A lithium pack, 18 mm thick, 76 mm long, 35 mm high and 90 g, has to stand on edge between two pairs of gearmotors in a sumo robot without touching them, and be loaded from below through a door, whose opening in the floor is 24.1 mm wide, and wider only at the door's two screws. From the middle of the bay, on the floor panel it sits on, the 37 mm gearheads are centred 31.5 mm to either side and 24 mm up, side bars leave 94 mm lengthwise, and 4-40 screws come up at (17.5, −24) and (−17.5, 20) for the box and at (−17.5, −24) and (17.5, 20) for the door, whose soft pad lifts the pack 1.5 mm. The pack's leads and a small charging plug need 8 mm at one end and a way out at the top, a 45 N collision at 3 kg puts 1.4 N on the pack, and we need 300 a year.

Only 63 − 37 = 26 mm is free between the gearheads. A sleeve with 1.6 mm walls and 0.75 mm of play round the pack comes to 22.7 mm, which leaves 1.6 mm of air on each side. Thin walls, lips and bosses in one piece at 300 a year point to sintered PA12.

The sleeve is open at the bottom for the pack and at the top for its leads, and the powder falls out the same way. Four small lips at the top stop the pack, and the door's pad presses it against them. Two ribs hold the pack's end and keep an 8.9 mm pocket for the leads and plug. A 0.8 mm bevel along both long sides of the mouth guides the pack in.

Four bosses 7 mm high take threaded inserts, so the door can be opened for every charge without wearing a thread in plastic. A 29 mm flange steadies the box on the floor.

CAD program (FreeCAD, mm):

```python
"""Battery box. A sleeve that keeps the pack off the gearheads. Lips hold the pack down, and two ribs part it from the pocket for its leads."""

import FreeCAD as App
import Part
from FreeCAD import Vector

LEFT, RIGHT = -1, 1
SIDES = (LEFT, RIGHT)
INSERT_HOLE = 4
BATTERY_Y = -5.25
BATTERY_SIZE = (18, 76, 35)
BATTERY_PLAY = 0.75
BATTERY_PAD_SIZE, BATTERY_PAD_SQUEEZE = (12, 50, 2), 0.5
BATTERY_RISE = BATTERY_PAD_SIZE[2] - BATTERY_PAD_SQUEEZE
BATTERY_END = BATTERY_Y + BATTERY_SIZE[1] / 2
BOX_W, BOX_L, BOX_H, BOX_WALL = BATTERY_SIZE[0] + 2 * BATTERY_PLAY, 88, BATTERY_RISE + BATTERY_SIZE[2], 1.6  # inside
BOX_FLANGE_W, BOX_FLANGE_T, BOX_RIB, BOX_LIP, BOX_LIP_L, BOX_LIP_YS, BOX_MOUTH = 29, 2, 2.2, 4, 8, (-36, 0), 0.8
BOX_BOSS_D, BOX_BOSS_H, BOX_BOSS_X, BOX_BOSS_YS = 8, 7, 17.5, (-24, 20)
DOOR_SCREWS = [(side * BOX_BOSS_X, y) for side, y in zip(SIDES, BOX_BOSS_YS)]
BOX_SCREWS = [(-x, y) for x, y in DOOR_SCREWS]


def block(width, length, height, x=0, y=0, z=0):
    """A box centred on x and y, standing on z."""
    return Part.makeBox(width, length, height, Vector(x - width / 2, y - length / 2, z))


def rounded_block(width, length, height, radius):
    """A block with its upright edges rounded."""
    shape = block(width, length, height)
    upright = [e for e in shape.Edges if e.BoundBox.ZLength > height / 2]
    return shape.makeFillet(radius, upright)


def slot(half_length, diameter, height, y):
    """A round-ended bar along x, with its end centres at +-half_length."""
    r = diameter / 2
    a, b = Vector(-half_length, y - r, 0), Vector(half_length, y - r, 0)
    c, d = Vector(half_length, y + r, 0), Vector(-half_length, y + r, 0)
    wire = Part.Wire([
        Part.LineSegment(a, b).toShape(),
        Part.Arc(b, Vector(half_length + r, y, 0), c).toShape(),
        Part.LineSegment(c, d).toShape(),
        Part.Arc(d, Vector(-half_length - r, y, 0), a).toShape(),
    ])
    return Part.Face(wire).extrude(Vector(0, 0, height))


def rectangle(width, length, z):
    """A centred rectangular wire at height z."""
    x, y = width / 2, length / 2
    return Part.makePolygon([Vector(-x, -y, z), Vector(x, -y, z), Vector(x, y, z), Vector(-x, y, z), Vector(-x, -y, z)])


outside = (BOX_W + 2 * BOX_WALL, BOX_L + 2 * BOX_WALL)
box = rounded_block(*outside, BOX_H + BOX_WALL, BOX_WALL)
flange = rounded_block(BOX_FLANGE_W, outside[1], BOX_FLANGE_T, BOX_WALL)
bosses = [slot(BOX_BOSS_X, BOX_BOSS_D, BOX_BOSS_H, y) for y in BOX_BOSS_YS]
box = box.multiFuse([flange] + bosses).removeSplitter()

cavity = block(BOX_W, BOX_L, BOX_H + BOX_WALL)
for side in SIDES:
    cavity = cavity.cut(block(BOX_RIB, BOX_WALL, BOX_H + BOX_WALL,
                              side * (BOX_W - BOX_RIB) / 2, BATTERY_END + BATTERY_PLAY + BOX_WALL / 2))
box = box.cut(cavity)

mouth = Part.makeLoft([rectangle(BOX_W + 2 * BOX_MOUTH, BOX_L, 0),
                       rectangle(BOX_W, BOX_L - 2 * BOX_MOUTH, BOX_MOUTH)], True, True)
box = box.cut(mouth)

lips = [block(BOX_LIP, BOX_LIP_L, BOX_WALL, side * (BOX_W - BOX_LIP) / 2, y, BOX_H)
        for y in BOX_LIP_YS for side in SIDES]
box = box.multiFuse(lips).removeSplitter()

for x, y in DOOR_SCREWS + BOX_SCREWS:
    box = box.cut(Part.makeCylinder(INSERT_HOLE / 2, BOX_BOSS_H + 2, Vector(x, y, -1)))

result = box.removeSplitter()
Part.show(result)
```
